Fixed on the end of a 30 mm hollow shaft with an 18 mm bore, this pulley drives a robot's elbow at 2:1 through an HTD 3M belt, 9 mm wide, that runs to 40 teeth; the peak torque is 9 N m. From the shaft's end face, the belt's band lies from 4 mm below to 6 mm above. The end face has four M3 threads on a 24 mm circle and a 3 mm pin at 12 mm radius. The pulley must also limit the arm's swing: a hard 6 mm pin in the arm stands at 31.5 mm radius, reaches up to the level of the shaft's end, and may travel 135° plus 6° at each end. Seen from above, this whole travel runs anticlockwise from 1° before the 3 mm pin, which stands midway between two of the threads. The arm's floor lies 5.5 mm below the end face, with a 38 mm hole round the shaft. A bearing begins 14.5 mm below the end face. Two lines of 2 mm leave through the shaft's bore. Build rate: 200 a year.

The 2:1 ratio gives 80 teeth, with a pitch radius of 38.2 mm and a belt pull of 236 N. The pulley is turned from 7075, which is light on the shaft and harder-wearing in the grooves than softer aluminium. The 80 round grooves are then milled over a 10 mm width, with a small flange below to keep the belt up.

A skirt reaches 14.3 mm down the shaft with 0.04 mm of play and centres the pulley. It stops 0.2 mm above the bearing, so the pulley seats only on the shaft's end. There a 3.5 mm web takes the four screws and the pin. The pin alone could carry the torque: 9 N m at 12 mm is 750 N, or 106 MPa in shear.

The swing stop is an arc groove in the underside, 6.5 mm wide and 147° long. About 1.8 mm remains between it and the tooth roots. The 18 mm hole stays open for the lines.

The part in CadQuery (millimetres):

```python
"""Shoulder pulley. z = 0 is the lower end of its teeth; the shaft's end face lies at z = 4."""

import math
import cadquery as cq

CLEAR = {2: 2.4, 3: 3.4, 4: 4.5, 5: 5.5, 6: 6.6}
LEAD_IN = 0.3
PILOT_PLAY = 0.04
END_GAP = 0.2  # at the one of two stacked faces that must not seat
REACH_RANGE = (-85, 50)
SHOULDER_BEARING = (30, 42, 7)
INNER_TOP = 846.5
INNER_D = 34
INNER_BORE = 18
INNER_PCD = 24
PULLEY_PIN = (3, 8)
UPPER_Z = 830
UPPER_FLOOR = 11
BEARING_PILOT = 2
STOP_R = 31.5
STOP_D = 6
STOP_OVER = 6
BELT_PITCH = 3
GROOVE_D = 2
GROOVE_TIP_R = 0.25
TOOTH_W = 10
HTD_3M = dict(pld=0.381, depth=1.28)
SHOULDER_TEETH = 80
IDLER_FOOT = 1.5  # from a link's floor to its idlers' bearings, and to the pulleys' teeth
UPPER_TEETH_Z = UPPER_Z + UPPER_FLOOR + IDLER_FOOT


def polar(r, az):
    return r * math.cos(math.radians(az)), r * math.sin(math.radians(az))


def broken(profile):
    """A turned outline of (r, z) corners; a third number chamfers that corner."""
    points = []
    for before, corner, after in zip(profile[-1:] + profile[:-1], profile, profile[1:] + profile[:1]):
        for r, z, *_ in (before, after) if len(corner) == 3 else ():
            share = corner[2] / math.hypot(r - corner[0], z - corner[1])
            points.append((corner[0] + (r - corner[0]) * share, corner[1] + (z - corner[1]) * share))
        points += [corner] * (len(corner) == 2)
    return points


PULLEY_PIN_AT = (0, INNER_PCD / 2)


def pitch_r(teeth):
    return teeth * BELT_PITCH / (2 * math.pi)


def tip_r(teeth):
    return round(pitch_r(teeth) - HTD_3M["pld"], 2)


def groove_r(teeth):
    """To the centre of a groove's round bottom."""
    return tip_r(teeth) - HTD_3M["depth"] + GROOVE_D / 2


def tip_az(teeth):
    """From a groove's middle to the centre of the rounding at its mouth."""
    groove, tip, apart = groove_r(teeth), tip_r(teeth) - GROOVE_TIP_R, GROOVE_D / 2 + GROOVE_TIP_R
    return math.degrees(math.acos((groove ** 2 + tip ** 2 - apart ** 2) / (2 * groove * tip)))


def grooves(teeth):
    """Round-bottomed grooves whose mouths are rounded into the rim."""
    bottom = cq.Vector(groove_r(teeth), 0)
    centre = cq.Vector(*polar(tip_r(teeth) - GROOVE_TIP_R, tip_az(teeth)))
    inward, rim = (bottom - centre).normalized(), centre.normalized()
    foot = bottom - inward * (GROOVE_D / 2)
    middle = centre + (inward + rim).normalized() * GROOVE_TIP_R
    mouth, beyond = centre + rim * GROOVE_TIP_R, centre + rim
    groove = (
        cq.Workplane("XY")
        .moveTo(foot.x, -foot.y)
        .threePointArc((bottom.x - GROOVE_D / 2, 0), (foot.x, foot.y))
        .threePointArc((middle.x, middle.y), (mouth.x, mouth.y))
        .lineTo(beyond.x, beyond.y)
        .lineTo(beyond.x, -beyond.y)
        .lineTo(mouth.x, -mouth.y)
        .threePointArc((middle.x, -middle.y), (foot.x, -foot.y))
        .close()
        .extrude(TOOTH_W)
        .val()
    )
    return cq.Workplane("XY").polarArray(0, 0, 360, teeth).eachpoint(lambda loc: groove.moved(loc))


SHOULDER_WEB = (INNER_TOP - UPPER_TEETH_Z, INNER_TOP - UPPER_TEETH_Z + 3.5)
STOP_ARC = (180 + REACH_RANGE[0] - STOP_OVER, REACH_RANGE[1] - REACH_RANGE[0] + 2 * STOP_OVER)  # start, span
STOP_GROOVE_W, STOP_GROOVE_TOP = STOP_D + 0.5, 5


def shoulder_pulley_profile():
    seat, tip, skirt = (SHOULDER_BEARING[0] + PILOT_PLAY) / 2, tip_r(SHOULDER_TEETH), UPPER_Z + BEARING_PILOT + END_GAP - UPPER_TEETH_Z
    return [(seat, skirt, LEAD_IN), (INNER_D / 2, skirt), (INNER_D / 2, -1), (tip + 1.1, -1), (tip + 1.1, 0), (tip, 0), (tip, TOOTH_W, LEAD_IN), (16, TOOTH_W, LEAD_IN),
            (16, SHOULDER_WEB[1]), (INNER_BORE / 2, SHOULDER_WEB[1], LEAD_IN), (INNER_BORE / 2, SHOULDER_WEB[0]), (seat, SHOULDER_WEB[0])]


def arc_slot(r, start, span, width, z):
    inner, outer, end = r - width / 2, r + width / 2, start + span
    cap = math.hypot(r, width / 2)
    lean = math.degrees(math.atan2(width / 2, r))
    return (
        cq.Workplane("XY", origin=(0, 0, z))
        .moveTo(*polar(outer, start))
        .threePointArc(polar(outer, start + span / 2), polar(outer, end))
        .threePointArc(polar(cap, end + lean), polar(inner, end))
        .threePointArc(polar(inner, start + span / 2), polar(inner, start))
        .threePointArc(polar(cap, start - lean), polar(outer, start))
        .close()
    )


pulley = (
    cq.Workplane("XZ")
    .polyline(broken(shoulder_pulley_profile()))
    .close()
    .revolve(360, (0, 0, 0), (0, 1, 0))
    .cut(grooves(SHOULDER_TEETH))
    .cut(arc_slot(STOP_R, *STOP_ARC, STOP_GROOVE_W, -1).extrude(STOP_GROOVE_TOP + 1))  # hard stop of the reach
    .copyWorkplane(cq.Workplane("XY", origin=(0, 0, SHOULDER_WEB[1])))
    .polarArray(INNER_PCD / 2, 45, 360, 4)
    .hole(CLEAR[3])
    .pushPoints([PULLEY_PIN_AT])
    .hole(PULLEY_PIN[0])
)

result = pulley
```
